Inside a transformer, a conductor must carry 577 A from an outer coil's bar to the flexible under its terminal.

Origin: the axis of the M12 bolt at the coil's bar; x runs towards the terminal, z up.

- The coil's bar is 40 wide and lies against the conductor's rear face.
- The flexible, also 40 wide, is bolted to the front face by an M12 at x = 206, z = 50.
- On the way the conductor passes through an insulating holder at x = 118 to 136. Its window is 45 high and 5.2 wide, centred on z = 0, and the conductor is slid in endwise.
- Short circuit: 12.8 kA.
- It is bare, in oil that must stay clean, with joints that can't be reached in service.
- The left and right coils need one each, as mirror images: 1,200 a year.

Both joints face along the same axis, so the conductor can stay flat. I laser-cut an L from 5 mm copper. It needs no bend, and turned about it serves the other side as well.

The bar is 40 wide throughout, as wide as its neighbours, and 5 thick to slide through the holder's window. That gives 200 mm² and 2.9 A/mm². The L runs level through the window and turns up only at x = 206. Round the corner it keeps its full width, with an inner radius of 5 and an outer one of 45.

Each end reaches 20 past its hole, so that it covers the neighbour's end. The holes are 13.5 for M12. Tumbling takes off burrs that could come loose in the oil, and conical washers keep the bare copper joints tight.

CAD program (build123d, mm):

```python
"""Outer link. From an outer coil's start bar, at the origin, through a cleat and up under its stem."""

from build123d import *

CLEAR = {4: 4.5, 6: 6.6, 8: 9, 10: 11, 12: 13.5, 16: 18, 20: 21}
LIMB_PITCH = 330
BAR_W = 40
BAR_T = 5
LAP_Z, FLEX_Z = 810, 860  # a link's bolts to its start bar and to its flexible
LV_PITCH = 124


def bent_section(points, thickness, radius, plane):
    """A strip along a middle line, with that inside radius at each bend."""
    with BuildSketch(plane) as sketch:
        with BuildLine():
            FilletPolyline(points, radius=radius + thickness / 2)
        trace(line_width=thickness)
    return sketch.sketch


top = (LIMB_PITCH - LV_PITCH, FLEX_Z - LAP_Z)
with BuildPart() as piece:
    extrude(bent_section([(-BAR_W / 2, 0), (top[0], 0), (top[0], top[1] + BAR_W / 2)], BAR_W, BAR_T, Plane.XZ), BAR_T / 2, both=True)
    with Locations(Plane.XZ), Locations((0, 0), top):
        Hole(CLEAR[12] / 2)

result = piece.part
```
